Both ends of a servo motor's rotor core need a disc that keeps the magnets from creeping out and gives places to correct unbalance.

- Shaft seat 28 mm; the disc is pressed on and bonded to the core's end.
- Core 46 mm long; eight magnets 45.5 mm long lie on it, between 31.5 and 35 mm radius.
- The rotor is slid through a 72 mm stator bore, and its band is 70.6 mm across.
- Balancing adds small plugs, of about 10 g·mm each, at eight or more places round the disc.
- It must not short-circuit the magnets' flux.
- 3,000 rpm; 40,000 discs a year; at most 3 mm thick.

Ordinary steel across the magnets' ends would lead flux from pole to pole, so the disc is non-magnetic stainless 304. It is 68 mm across: it covers 2.5 of the magnets' 3.5 mm and stays inside the band, clear of the stator when the rotor slides in.

Twelve holes of 5 mm on a 52 mm circle give a place every 30°. A steel plug that fills one weighs 0.39 g, and at 26 mm radius that is 10 g·mm.

The 27.94 mm bore presses on the shaft by 0.06 mm, and 2.5 mm of thickness gives that fit some length. As a flat piece with round holes, the disc is pierced and blanked from strip, then tumbled to take off the burrs.

CAD program (OpenSCAD, mm):

```openscad
// Balancing disc.

$fn = 96;

CORE_SEAT_D = 28;
CORE_PRESS = 0.06;
DISC_D = 68;
DISC_T = 2.5;
DISC_HOLES = 12;
DISC_HOLE = 5;
DISC_CIRCLE = 52;

linear_extrude(DISC_T)
    difference() {
        circle(d = DISC_D, $fn = 180);
        circle(d = CORE_SEAT_D - CORE_PRESS);
        for (k = [0 : DISC_HOLES - 1])
            rotate(k * 360 / DISC_HOLES)
                translate([DISC_CIRCLE / 2, 0])
                    circle(d = DISC_HOLE);
    }
```
